- Closes the rear of a robot's front cover, ties it to the deck and carries the lip on top.
- Datum: x forward from the cover's rear plane, y from the centre, z from the deck's top.
- Cover: 3 mm sheet, welded to this part. The outer faces of its side wings run from x 0, y ±390 to x 120, y ±240.
- Lip: underside at z 100, with four M3 screws from above at x 18, y ±100 and ±300.
- Deck: M4 threads at x 36, y ±270. They are tightened from above before the lip goes on.
- It holds the cover against hands and a charging plug.
- Indoors, 100 a year.

It has to join three things: deck, lip and wings. A channel that opens forward does that with two bends, in the same 3 mm 5052 as the cover, so the two weld well.

The web is 100 high and 763 wide, and its ends meet the wings' inner faces. The lower flange is 45 deep and takes the deck's screws. The upper one is only 28 deep. The screws are at x 36, so with the lip off a driver drops past its edge straight onto them.

The wings close in toward the front. At x 45 their inner faces are at y 329, so flanges as wide as the web would run into them. I stop both flanges at y ±315, and the bends with them. Cutting 9 off the web's top and bottom there too would leave four openings 66 wide and 9 high at its corners. So the web runs on flat to the wings, 0.5 short of deck and lip, and only a relief slit 3 wide and 9 deep stays open beside each flange's end. The lip's screws go into M3 threads in the upper flange, cut after folding.

CAD program (CadQuery, mm):

```python
"""Nose back, drawn where it sits in the robot: the brief's x 0 is x 1218 here, and its z 0 is z 238."""

import math
import cadquery as cq

SIDES = (-1, 1)  # right, left
CLEAR = {2: 2.4, 2.5: 2.9, 3: 3.4, 4: 4.5, 5: 5.5, 6: 6.6, 8: 9, 10: 11, 12: 13.5}  # ISO 273 clearance holes
HALF_WIDTH = 390
DECK_Z = 238
PLATE_T = 8
NOSE_X0 = 1218
NOSE_X1 = 1338
NOSE_FRONT_Y = 240
LIP_Z = 338
SHEET_T = 3  # this part and the cover
BEND_R = {2: 2, 3: 4}  # inside radius, by thickness
NOSE_ANGLE = math.degrees(math.atan2(NOSE_X1 - NOSE_X0, HALF_WIDTH - NOSE_FRONT_Y))
NOSE_SCREW_Y = 270
LIP_SCREW_X, LIP_SCREWS_Y = 1236, (-300, -100, 100, 300)
FRONT_AXLE_X = 1165
ROCKER_BAY = 85


def block(x0, x1, y0, y1, z0, z1):
    return cq.Workplane("XY", origin=((x0 + x1) / 2, (y0 + y1) / 2, (z0 + z1) / 2)).box(
        abs(x1 - x0), abs(y1 - y0), abs(z1 - z0)
    )


foot_x = FRONT_AXLE_X + ROCKER_BAY + PLATE_T / 2
half = HALF_WIDTH - SHEET_T / math.sin(math.radians(NOSE_ANGLE)) - SHEET_T / math.tan(math.radians(NOSE_ANGLE))  # where it meets the wings
inner_r = BEND_R[SHEET_T]
outer_r = inner_r + SHEET_T

back = (
    cq.Workplane("XZ")
    .moveTo(LIP_SCREW_X + 10, LIP_Z)
    .lineTo(NOSE_X0 + outer_r, LIP_Z)
    .tangentArcPoint((-outer_r, -outer_r))
    .lineTo(NOSE_X0, DECK_Z + outer_r)
    .tangentArcPoint((outer_r, -outer_r))
    .lineTo(foot_x + 9, DECK_Z)
    .lineTo(foot_x + 9, DECK_Z + SHEET_T)
    .lineTo(NOSE_X0 + outer_r, DECK_Z + SHEET_T)
    .tangentArcPoint((-inner_r, inner_r))
    .lineTo(NOSE_X0 + SHEET_T, LIP_Z - outer_r)
    .tangentArcPoint((inner_r, inner_r))
    .lineTo(LIP_SCREW_X + 10, LIP_Z - SHEET_T)
    .close()
    .extrude(half, both=True)
)
for s in SIDES:
    for z0, z1 in ((DECK_Z, DECK_Z + 3 * SHEET_T), (LIP_Z - 3 * SHEET_T, LIP_Z)):
        back = back.cut(block(NOSE_X0, NOSE_X1, s * (NOSE_SCREW_Y + 45), s * HALF_WIDTH, z0, z1))
    # beyond a relief slit the web runs on flat to the wing, 0.5 short of deck and lip
    back = back.union(
        block(NOSE_X0, NOSE_X0 + SHEET_T, s * (NOSE_SCREW_Y + 45 + SHEET_T), s * half, DECK_Z + 0.5, LIP_Z - 0.5)
    )

foot_holes = (
    cq.Workplane("XY", origin=(0, 0, DECK_Z))
    .pushPoints([(foot_x, s * NOSE_SCREW_Y) for s in SIDES])
    .circle(CLEAR[4] / 2)
    .extrude(SHEET_T)
)
lip_holes = (
    cq.Workplane("XY", origin=(0, 0, LIP_Z))
    .pushPoints([(LIP_SCREW_X, y) for y in LIP_SCREWS_Y])
    .circle(3 / 2)
    .extrude(-SHEET_T)
)

result = back.cut(foot_holes).cut(lip_holes)
```
